- The upright of an adjustable arm. Its foot is gripped in a bracket, and a swivel clamp hinges on its head.
- Datum: the point where the hinge axis (y) crosses the post's axis (z, up).
- Bracket eye: 14 mm bore, 12 mm long. Its lower end lies 76 to 110 mm below the datum, as set, and the post must fill it.
- Swivel clamp: 20 mm wide and rounded to 10 mm radius about the hinge. It bears on the post at y = 5 and swings 95 degrees each way.
- An M5 cap screw with a 10 mm spring washer comes from the −y side and draws the two together.
- Load: 50 N sideways, 91 mm above the datum.
- Arms ride on a robot, so grams count.
- 660 a year.

Most of this piece is round, so it is turned from 6061, and the flat and cross hole are milled. The shaft is 13.93 mm, which slides in a 14 mm eye. It ends 110 mm below the hinge, so it still fills the eye at the farthest setting.

At the eye's upper end the 50 N acts on 98 + 91 = 189 mm, or 9.5 N m. An 8.5 mm bore, 78 mm deep from the foot, leaves a 2.7 mm wall, and the stress is 41 MPa. The bore takes 37% of the shaft's weight there but only 14% of its stiffness.

The head is 20 mm across, with a flat at y = 5 for the swivel. The flat's shoulder lies 10.8 mm below the hinge: the swivel's round end passes it by 0.8 mm, and its straight part stops there. A 10.5 mm counterbore takes screw head and washer and leaves 8 mm under them.

The part in build123d (millimetres):

```python
"""Short post."""

import math
from build123d import *

LEAD_IN = 0.5
CARBIDE = 140
CLEAR = {3: 3.4, 4: 4.5, 5: 5.5, 6: 6.6}
POST_D = 14
SHAFT_PLAY = 0.07
SHORT_POST = 110
POST_BORE, POST_BORE_L, POST_BORE_END, POST_LEAD = 8.5, 98, 32, 0.6  # the bore ends so far below the hinge at least
HEAD_D, HEAD_TOP, HEAD_FOOT, HEAD_FLAT, HEAD_STOP = 20, 10, 16, 5, 10.8
HEAD_CBORE, HEAD_SEAT, POST_NECK = 10.5, 3, 18
BASE = (Align.CENTER, Align.CENTER, Align.MIN)
Y = Vector(0, 1, 0)
Z = Vector(0, 0, 1)


def hole(at, into, d, depth, lead=0, point=0):
    """Cuts a hole from a face: with a lead-in at its mouth, and flat or with a drill's point of that angle at its end."""
    with Locations(Plane(at, z_dir=into)):
        Cylinder(d / 2, depth, align=BASE, mode=Mode.SUBTRACT)
        if lead:
            Cone(d / 2 + lead, d / 2, lead, align=BASE, mode=Mode.SUBTRACT)
        if point:
            with Locations((0, 0, depth)):
                Cone(d / 2, 0, d / 2 / math.tan(math.radians(point / 2)), align=BASE, mode=Mode.SUBTRACT)


def outline(points, plane=Plane.XY):
    """A sketch through points; a third number rounds that corner."""
    with BuildSketch(plane) as sketch:
        with BuildLine():
            Polyline(*[p[:2] for p in points], close=True)
        make_face()
        for x, y, radius in (p for p in points if len(p) == 3):
            fillet(sketch.vertices().sort_by_distance((x, y, 0))[0], radius)
    return sketch.sketch


def turned(points):
    """The solid that a half section of (radius, z) sweeps about z."""
    with BuildPart() as part:
        revolve(outline(points, Plane.XZ), Axis.Z)
    return part.part


def post_bore(length):
    return min(POST_BORE_L, length - POST_BORE_END)


length = SHORT_POST

shaft, head, c = (POST_D - SHAFT_PLAY) / 2, HEAD_D / 2, LEAD_IN
with BuildPart() as part:
    add(turned([(0, -length), (shaft - c, -length), (shaft, c - length), (shaft, -POST_NECK), (head - 1, -HEAD_FOOT),
                (head, 1 - HEAD_FOOT), (head, HEAD_TOP - 1), (head - 1, HEAD_TOP), (0, HEAD_TOP)]))
    hole((0, 0, -length), Z, POST_BORE, post_bore(length), POST_LEAD, point=CARBIDE)
    with Locations((0, HEAD_FLAT, -HEAD_STOP)):  # the flat's shoulder ends the elbow's swing
        Box(HEAD_D, HEAD_D, 2 * HEAD_D, align=(Align.CENTER, Align.MIN, Align.MIN), mode=Mode.SUBTRACT)
    hole((0, -head, 0), Y, CLEAR[5], HEAD_D)
    hole((0, -head, 0), Y, HEAD_CBORE, head - HEAD_SEAT)

result = part.part
```
